Housing of a 22 mm gearhead, which also serves as the fixed ring gear of two planetary stages. Heights count from its rear end.
- Each stage: 12-tooth sun, ratio 5.75, three 22-tooth planets (module 0.3, 25 degrees, shift +0.35, tips up to 7.4 mm) on a 5.2 mm orbit. Planets run at 11 to 15 and 18.4 to 26.4 mm. Carriers up to 16 mm across turn beside them.
- Behind them a pressed-in cup, about 18.5 mm across, seats at 8.2 mm. Its three round keys, 0.97 mm in radius, lie 8.8 mm off centre at 80, 200 and 320 degrees.
- Flanges plug into 18.6 mm mouths at both ends. Each has three tabs, 75.6 degrees wide, at 60, 180 and 300 degrees: 1.3 mm long at the rear, 3 mm at the front, where they seat at 33.5 mm.
- 1 mm pins grip at 0, 120 and 240 degrees, at heights 3 and 33 mm. Their holes in the flanges are 1.1 mm and lie 0.07 mm off the pins along the axis, so that each pin draws its flange onto its seat; the tabs have 0.03 mm a side in their notches.
- 2 N m at standstill, up to 60 °C; outside 22 mm; light.
- 50,000 a year.

A ratio of 5.75 on a 12-tooth sun needs 12 x 4.75 = 57 ring teeth. Acetal keeps the sleeve light and lets the teeth be part of it. Each planet loads the output ring with 64 N at 2 N m.

The sleeve is moulded with drafted sockets. The ring is 18.6 mm long, and 0.6 degrees of draft would shift its flanks by 0.19 mm, so the teeth are broached afterwards in a plain bore. Their tips stand at 16.7 mm, clear of the carriers, and 2 mm of wall remains behind the roots. The rear socket ends in a shoulder for the cup, with three round keyways.

Notches at both ends take the tabs, with rounded corners. At the front, 66 N a tab on 3.1 mm² of flat flank is 21 MPa; acetal yields at about 45 at 60 °C. The pins are there to draw the flanges onto their seats: when a flange turns by the tabs' 0.03 mm, a pin's squeeze in its hole grows only from 0.02 to 0.026 mm. So the tabs take most of the torque, and the 21 MPa counts all of it on them. The pins' drilled holes in the sleeve are 0.95 mm, just tight enough to grip.

The part in CadQuery (millimetres):

```python
"""Sleeve. White housing with the ring gear of the second and output stages, and three tongues at each end."""

from math import acos, cos, degrees, hypot, pi, radians, sin, tan
import cadquery as cq

BODY_D = 22
SLEEVE_L = 36.5
SOCKET_D = 18.6  # mouth at each end of the sleeve
TAB_ANGLE = 76
REAR_TAB_L, REAR_TAB_R = 1.3, 0.5
FRONT_TAB_L, FRONT_TAB_R = 3, 0.6
CREASE_Z, CREASE_W, CREASE_DEPTH = 33.25, 0.2, 0.05  # fine seam at the root of the front tongues
DRAFT = 0.6
LEAD_IN = 0.3
TONGUES = (0, 120, 240)
TABS = tuple(angle + 60 for angle in TONGUES)
PIN_D = 1
PIN_PRESS, PIN_MOUTH = 0.05, 0.1  # in the sleeve
REAR_PIN_Z, PIN_ROWS = 3, 30
FRONT_PIN_Z = REAR_PIN_Z + PIN_ROWS
REAR_L = 4.4
DEDENDUM, ROOT_FILLET = 1.25, 0.3  # shares of the module
MODULE, PRESSURE_ANGLE = 0.3, 25
RING_TEETH, RING_TIP_D = 57, 16.7  # in the sleeve
RING_SHIFT, RING_THINNING = 0.19, 0.05  # thinning comes off each tooth; a ring's shift counts outward
FIRST = (2.5, 2.5)  # width and carrier thickness of each stage
SECOND = (4, 3)
OUTPUT = (8, 4)
STAGES = (FIRST, SECOND, OUTPUT)
RING_ROOM = 0.02  # deeper roots, for the sleeve to shrink in the cold
RING_ROOT_D = MODULE * (RING_TEETH + 2 * (RING_SHIFT + DEDENDUM)) + 2 * RING_ROOM
CUP_FLOOR = 1
KEY_R = 1
KEY_ORBIT_R = 8.8
KEYS = tuple(angle + 20 for angle in TABS)
GAP = 0.1  # end float at each face of a planet; the gaps add up to take the mouldings' tolerances
WASHER_T = 0.2
CUP_Z = REAR_L + GAP
STAGE_L = [width + carrier_t + WASHER_T + 2 * GAP for width, carrier_t in STAGES]
PLANET_Z = [CUP_Z + CUP_FLOOR + GAP + sum(STAGE_L[:k]) for k in range(len(STAGES))]
CARRIER_Z = [z + width + GAP for z, (width, _) in zip(PLANET_Z, STAGES)]
RING_Z = (CARRIER_Z[0], CARRIER_Z[2] + LEAD_IN)
SLOPE = tan(radians(DRAFT))


def polar(radius, angle):
    return radius * cos(radians(angle)), radius * sin(radians(angle))


def ring_room(length):
    """The room inside the ring gear, with involute flanks and filleted roots."""
    alpha, pitch = radians(PRESSURE_ANGLE), 360 / RING_TEETH
    base = MODULE * RING_TEETH / 2 * cos(alpha)
    at_base = (pi / 2 + 2 * RING_SHIFT * tan(alpha) + RING_THINNING / MODULE) / RING_TEETH + tan(alpha) - alpha

    def half(radius):
        roll = acos(min(base / radius, 1))
        return degrees(at_base - tan(roll) + roll)

    inner, outer = RING_TIP_D / 2, RING_ROOT_D / 2
    middle = (inner + outer) / 2
    outline = cq.Workplane().moveTo(*polar(inner, -half(inner)))
    for k in range(RING_TEETH):
        angle = k * pitch
        outline = (
            outline
            .threePointArc(polar(middle, angle - half(middle)), polar(outer, angle - half(outer)))
            .threePointArc(polar(outer, angle), polar(outer, angle + half(outer)))
            .threePointArc(polar(middle, angle + half(middle)), polar(inner, angle + half(inner)))
            .threePointArc(polar(inner, angle + pitch / 2), polar(inner, angle + pitch - half(inner)))
        )
    face = cq.Face.makeFromWires(outline.close().val())
    roots = [v for v in face.Vertices() if hypot(v.X, v.Y) > middle]
    face = face.fillet2D(ROOT_FILLET * MODULE, roots)
    return cq.Workplane(obj=cq.Solid.extrudeLinear(face, cq.Vector(0, 0, length)))


def revolved(*points):
    """A closed outline of (radius, height) points, revolved about z."""
    return cq.Workplane("XZ").polyline(points).close().revolve(360, (0, 0, 0), (0, 1, 0))


def sectors(radii, middles, angle, z=0):
    """Sectors of a ring at height z, each of that angle, about the given directions."""
    inner, outer = radii
    sketch = cq.Workplane(origin=(0, 0, z))
    for middle in middles:
        first, last = middle - angle / 2, middle + angle / 2
        sketch = (
            sketch.moveTo(*polar(outer, first))
            .threePointArc(polar(outer, middle), polar(outer, last))
            .lineTo(*polar(inner, last))
            .threePointArc(polar(inner, middle), polar(inner, first))
            .close()
        )
    return sketch


def radial_edges(part, *heights):
    """The straight edges of tabs and tongues that run outward at these heights."""
    return part.edges("#Z").filter(lambda edge: any(abs(edge.Center().z - z) < 1e-4 for z in heights))


def pin_plane(angle):
    """A plane on the outside of the housing at a row of pins, facing outward, with y along the housing."""
    return cq.Plane(origin=(*polar(BODY_D / 2, angle), 0), xDir=(*polar(1, angle + 90), 0), normal=(*polar(1, angle), 0))


def socket_r(depth):
    return SOCKET_D / 2 - SLOPE * depth


mouth, outside, ring_root, cored = SOCKET_D / 2, BODY_D / 2, RING_ROOT_D / 2, RING_TIP_D / 2 - 0.05
start, end = RING_Z
sleeve = revolved((mouth, 0), (outside, 0), (outside, SLEEVE_L), (mouth, SLEEVE_L), (socket_r(SLEEVE_L - end), end), (ring_root + GAP, end),
                  (cored, end - LEAD_IN), (cored - SLOPE * (end - start), start), (socket_r(start), start))
key = cq.Solid.makeCone(KEY_R + SLOPE * start, KEY_R, start)
for angle in KEYS:
    sleeve = sleeve.cut(cq.Workplane(obj=key).translate((*polar(KEY_ORBIT_R, angle), 0)))

# Notches for the flanges' tabs
wall = (mouth - 1, outside + 1)
sleeve = sleeve.cut(sectors(wall, TABS, TAB_ANGLE).extrude(REAR_TAB_L))
sleeve = sleeve.cut(sectors(wall, TABS, TAB_ANGLE, SLEEVE_L).extrude(-FRONT_TAB_L))
sleeve = radial_edges(sleeve, REAR_TAB_L).fillet(REAR_TAB_R)
sleeve = radial_edges(sleeve, SLEEVE_L - FRONT_TAB_L, SLEEVE_L).fillet(FRONT_TAB_R)
sleeve = sleeve.cut(revolved((outside - CREASE_DEPTH, CREASE_Z), (outside + CREASE_DEPTH, CREASE_Z - CREASE_W),
                             (outside + CREASE_DEPTH, CREASE_Z + CREASE_W)))

for angle in TONGUES:
    sleeve = (
        sleeve.copyWorkplane(cq.Workplane(pin_plane(angle)))
        .pushPoints([(0, REAR_PIN_Z), (0, FRONT_PIN_Z)])
        .cskHole(PIN_D - PIN_PRESS, PIN_D + 2 * PIN_MOUTH, 90, depth=outside - ring_root)
    )

# Ring gear. The shop moulds teeth without draft only to 8 long, so these are broached
sleeve = sleeve.cut(ring_room(SLEEVE_L))

result = sleeve
```
